This piece joins the front of a pick and place arm to its tool and to a connection box.

Datum: the middle of the arm's bolt pattern on its outer face; x to the rear, y through the arm, z up.
- Arm: 40 mm high, 9 mm thick, M5 threads at x ±25, z ±11. Two 5 mm dowels at x ±16 stand 6 mm out of its back.
- Tool: bolts up against z −31, axis at x −5, y 36. From the axis: M4 screws at (−27.5, ±28) and (27.5, ±18), 4 mm dowels at (±17, 0) that stand 6 mm up, and a tongue 14 mm wide and 1.3 mm high along y. Its flange reaches 34 mm from the axis along x and 32 mm along y.
- Box: 82 mm long from x −39, back at y 17, foot at z 5, M4 screws at x ±10, z 15.
- Damper: a 9 mm plunger meets x 43 at y 7.5, z −33.5, with 9.3 kN in a fault.

The tool brings 600 N down, 400 N along x and 100 N along y. Yearly need: 150.

Tool loads and the damper's blow both end in the arm, so I avoid joints between them and mill the bracket from one block of 6061, 82 x 84 x 67 mm.

The upright takes the arm in a groove 9 mm deep and 40.1 mm high. The groove's edges carry tilting, the two dowels carry thrust, and four countersunk M5 screws clamp from the back, where the upper two heads lie flush under the box. A 1 mm ledge at z 5 supports the box.

The tool plate is 11 mm thick. 600 N acts 18 mm from the upright and bends it with only about 7 MPa; the thickness also gives the M4 threads 7.5 mm of depth without breaking through. A groove 14.4 mm wide takes the tongue.

The plunger reaches down to z −38, below the plate. A lip 13.5 mm wide along the rear edge goes down to z −40, so the whole plunger finds metal.

The model, in CadQuery:

```python
"""Head bracket. An upright that takes the arm in a groove, and the tool plate under it."""

import cadquery as cq


def pair(middle, half):
    return middle - half, middle + half


def grid(us, vs):
    return [(u, v) for u in us for v in vs]


PITCH = {2: 0.4, 3: 0.5, 4: 0.7, 5: 0.8, 6: 1, 8: 1.25}
CLEAR = {2: 2.4, 3: 3.4, 4: 4.5, 5: 5.5, 6: 6.6, 8: 9}
SUNK_HEAD = 2.24  # ISO 10642, times the thread
LEAD_IN = 0.4
SLIP = 0.03
SEAT, SEAT_PLAY = 1, 0.1  # width of the ledge under the box; play of the arm in its groove
ARM_H, ARM_T = 40, 9
ARM_SCREWS, ARM_PINS, ARM_PIN_D = grid(pair(0, 25), pair(0, 11)), grid(pair(0, 16), [0]), 5
HEAD_SIDES, BRACKET_TOP, UPRIGHT_T = (-39, 43), 27, 17
TOOL_PLATE_T, TOOL_PLATE_W, TOOL_LIP_W, TOOL_LIP_H = 11, 84, 13.5, 9
TOOL_AT, TOOL_SCREWS, TONGUE_W, TONGUE_H = (-5, 36), grid([-27.5], pair(0, 28)) + grid([27.5], pair(0, 18)), 14, 1.5
TOOL_PINS, TOOL_PIN_D, TOOL_PIN_DEPTH, TONGUE_PLAY = grid(pair(0, 17), [0]), 4, 6, 0.4  # dowels locate the tool
BOX_Z = 5
BOX_SCREWS = grid(pair(0, 10), [10])

top, face = -ARM_H / 2, -ARM_H / 2 - TOOL_PLATE_T
groove = (ARM_H + SEAT_PLAY) / 2

# Upright and tool plate, with the arm's groove and its lead-in
bracket = (
    cq.Workplane("YZ", origin=(HEAD_SIDES[0], 0, 0))
    .polyline([
        (0, face),
        (TOOL_PLATE_W, face),
        (TOOL_PLATE_W, top),
        (UPRIGHT_T + SEAT, top),
        (UPRIGHT_T + SEAT, BOX_Z),
        (UPRIGHT_T, BOX_Z),
        (UPRIGHT_T, BRACKET_TOP),
        (0, BRACKET_TOP),
        (0, groove + LEAD_IN),
        (LEAD_IN, groove),
        (ARM_T, groove),
        (ARM_T, -groove),
        (LEAD_IN, -groove),
        (0, -groove - LEAD_IN),
    ])
    .close()
    .extrude(HEAD_SIDES[1] - HEAD_SIDES[0])
)

# Lip beside the tool, and the slot for its tongue
lip = cq.Workplane("XY", origin=(HEAD_SIDES[1] - TOOL_LIP_W, 0, face - TOOL_LIP_H)).box(
    TOOL_LIP_W, TOOL_PLATE_W, TOOL_LIP_H, centered=False
)
tongue = cq.Workplane("XY", origin=(TOOL_AT[0], 0, face)).box(
    TONGUE_W + TONGUE_PLAY, TOOL_PLATE_W, TONGUE_H, centered=(True, False, False)
)
bracket = bracket.union(lip).cut(tongue)

# Arm screws, countersunk from the far side
for x, z in ARM_SCREWS:
    y = UPRIGHT_T + (SEAT if z < BOX_Z else 0)
    bracket = (
        bracket.copyWorkplane(cq.Workplane("ZX", origin=(0, y, 0)))
        .pushPoints([(z, x)])
        .cskHole(CLEAR[5], SUNK_HEAD * 5, 90)
    )

# Arm pins and box screws, from the floor of the groove
bracket = (
    bracket.copyWorkplane(cq.Workplane("XZ", origin=(0, ARM_T, 0)))
    .pushPoints(ARM_PINS)
    .cskHole(ARM_PIN_D + SLIP, ARM_PIN_D + SLIP + 2 * LEAD_IN, 90)
)
bracket = (
    bracket.copyWorkplane(cq.Workplane("XZ", origin=(0, ARM_T, BOX_Z)))
    .pushPoints(BOX_SCREWS)
    .hole(4)
)

# Blind threads for the tool; the core hole goes two pitches deeper
for d, depth in ((4, 7.5), (4 - PITCH[4], 7.5 + 2 * PITCH[4])):
    bracket = (
        bracket.copyWorkplane(cq.Workplane("XY", origin=(*TOOL_AT, face)))
        .pushPoints(TOOL_SCREWS)
        .circle(d / 2)
        .cutBlind(depth)
    )

# Blind reamed holes for the tool's dowels, that end in the drill's point
reamed_r, reamed_depth = (TOOL_PIN_D + SLIP) / 2, TOOL_PIN_DEPTH + 1
drill_d, drill_depth = TOOL_PIN_D - 0.2, reamed_depth + 0.5
pin_hole = (
    cq.Workplane("XZ")
    .polyline([
        (0, 0),
        (reamed_r + LEAD_IN, 0),
        (reamed_r, LEAD_IN),
        (reamed_r, reamed_depth),
        (drill_d / 2, reamed_depth),
        (drill_d / 2, drill_depth),
        (0, drill_depth + 0.3 * drill_d),
    ])
    .close()
    .revolve(360, (0, 0, 0), (0, 1, 0))
)
for x, y in TOOL_PINS:
    bracket = bracket.cut(pin_hole.translate((TOOL_AT[0] + x, TOOL_AT[1] + y, face)))

result = bracket
```
